At the wrist of a palletizing robot, this part carries the tool's reducer below and its motor above. Zero is the reducer's mounting face, on the tool axis.

- Reducer: 94 spigot, 5 high; twelve M5 screws on a 123 circle; 450 N m at peak.
- Motor: 80 square flange with its corners rounded to 103 across, 70 pilot, 3 high; four M5 screws on a 90 circle. Its face must stand 20 above zero. Its input gear, 30 across, passes through.
- An O-ring of 1.5 cord seals on the end of each spigot.
- Two 10 mm side plates stand on top, 138 over their outer faces, from 81 behind the axis to 33 ahead. A rolled nose of 76.5 outer radius closes the front. All are cut to suit and welded on.

Old grease must come out at the rear through an M10 x 1 plug, with the motor in place. We make 150 a year.

Welding the wrist together would pull finished seats out of line. So the blank is laser-cut from 25 mm S355, and both faces, both pilots and all threads are machined after welding.

The finished plate is 21 thick: 20 between the mounting faces, plus 1 for a sunk motor seat of 82 square. The pilots are 6.2 and 4.2 deep, which leaves 1.2 beyond each spigot for its O-ring. A web of 9.6 stays between them, with a 56 opening for the gear.

All screw holes are blind. Under the motor's threads 1.9 mm remains above the reducer's recess, so no grease creeps up them. Peak torque needs 450 / (12 x 0.15 x 0.0615) = 4.1 kN of clamping from each reducer screw, and their threads are 14 deep. A 5 mm passage runs from the opening to the plug in the rear edge.

The model, in CadQuery:

```python
"""Wrist floor. Origin on the tool axis."""

import math
import cadquery as cq

TOOL_OFFSET = 145
PITCH = {3: 0.5, 4: 0.7, 5: 0.8, 6: 1, 8: 1.25, 10: 1.5, 12: 1.75, 16: 2}
CORE = {3: 2.5, 4: 3.3, 5: 4.2, 6: 5, 8: 6.8, 10: 8.5, 12: 10.2, 16: 14}
LEAD_IN = 0.8
RUN_OUT = 3
SEAT_DEPTH = 1
PLUG_THREAD = 14
PLUG_PITCH = 1
GREASE_WAY = 5
CENTRE = [(0, 0)]


def polar(r, angle):
    return r * math.cos(math.radians(angle)), r * math.sin(math.radians(angle))


def ring(pcd, count, start=0):
    return [polar(pcd / 2, start + 360 * k / count) for k in range(count)]


WRIST_W = 69
WRIST_FRONT = 178
WRIST_FLOOR_T = 21
WRIST_FLOOR_START = 64
TOOL_MOTOR_SEAT = (82, 82, 12)
NOSE_R = math.hypot(WRIST_FRONT - TOOL_OFFSET, WRIST_W)
TOOL_PILOT = 94
TOOL_BOLTS = ring(123, 12, 15)
SMALL = dict(pilot=70, pcd=90)
PILOT_H = 3
RING_GAP = 1.2
MOTOR_RECESS = PILOT_H + RING_GAP


def drilled(body, plane, points, d, depth):
    return body.copyWorkplane(cq.Workplane(plane)).pushPoints(points).hole(d, depth)


def tapped(body, plane, points, d, depth):
    """Blind threads; the core hole goes three pitches deeper."""
    body = drilled(body, plane, points, d, depth)
    return drilled(body, plane, points, CORE[d], depth + RUN_OUT * PITCH[d])


def grease_port(body, plane, way, wall):
    """A plug's thread, and the passage that goes on from it."""
    body = drilled(body, plane, CENTRE, way, wall)
    body = drilled(body, plane, CENTRE, 10 - PLUG_PITCH, PLUG_THREAD + RUN_OUT * PLUG_PITCH)
    return drilled(body, plane, CENTRE, 10, PLUG_THREAD)


TOOL_MOTOR_BOLTS, TOOL_OPENING, TOOL_SPIGOT_H, TOOL_THREAD, TOOL_MOTOR_THREAD = ring(SMALL["pcd"], 4, 45), 56, 5, 14, 9.5
TOOL_RECESS, TOOL_MOTOR_FACE = TOOL_SPIGOT_H + RING_GAP, WRIST_FLOOR_T - SEAT_DEPTH
FLOOR_PLUG = cq.Plane(origin=(WRIST_FLOOR_START - TOOL_OFFSET, 0, WRIST_FLOOR_T / 2), xDir=(0, 1, 0), normal=(-1, 0, 0))
FLOOR_PLUG_WALL = TOOL_OFFSET - WRIST_FLOOR_START - TOOL_OPENING / 2  # grease comes out here

UNDERSIDE = cq.Plane(origin=(0, 0, 0), xDir=(1, 0, 0), normal=(0, 0, -1))
MOTOR_SEAT = cq.Plane(origin=(0, 0, TOOL_MOTOR_FACE), xDir=(1, 0, 0), normal=(0, 0, 1))

floor = (
    cq.Workplane("XY")
    .moveTo(WRIST_FRONT - TOOL_OFFSET, -WRIST_W)
    .threePointArc((NOSE_R, 0), (WRIST_FRONT - TOOL_OFFSET, WRIST_W))
    .lineTo(WRIST_FLOOR_START - TOOL_OFFSET, WRIST_W)
    .lineTo(WRIST_FLOOR_START - TOOL_OFFSET, -WRIST_W)
    .close()
    .extrude(WRIST_FLOOR_T)
)

# motor seat
seat_x, seat_y, seat_r = TOOL_MOTOR_SEAT
seat = (
    cq.Workplane(MOTOR_SEAT)
    .rect(seat_x, seat_y)
    .extrude(SEAT_DEPTH)
    .edges("|Z")
    .fillet(seat_r)
)

# opening, with a pilot seat and its lead-in on either side
pilot_r, tool_r = SMALL["pilot"] / 2, TOOL_PILOT / 2
bore = (
    cq.Workplane("XZ")
    .polyline([
        (0, 0),
        (tool_r + LEAD_IN, 0),
        (tool_r, LEAD_IN),
        (tool_r, TOOL_RECESS),
        (TOOL_OPENING / 2, TOOL_RECESS),
        (TOOL_OPENING / 2, TOOL_MOTOR_FACE - MOTOR_RECESS),
        (pilot_r, TOOL_MOTOR_FACE - MOTOR_RECESS),
        (pilot_r, TOOL_MOTOR_FACE - LEAD_IN),
        (pilot_r + LEAD_IN, TOOL_MOTOR_FACE),
        (0, TOOL_MOTOR_FACE),
    ])
    .close()
    .revolve(360, (0, 0), (0, 1))
)

floor = floor.cut(seat).cut(bore)
floor = tapped(floor, UNDERSIDE, TOOL_BOLTS, 5, TOOL_THREAD)
floor = tapped(floor, MOTOR_SEAT, TOOL_MOTOR_BOLTS, 5, TOOL_MOTOR_THREAD)
floor = grease_port(floor, FLOOR_PLUG, GREASE_WAY, FLOOR_PLUG_WALL + 1)

result = floor
```
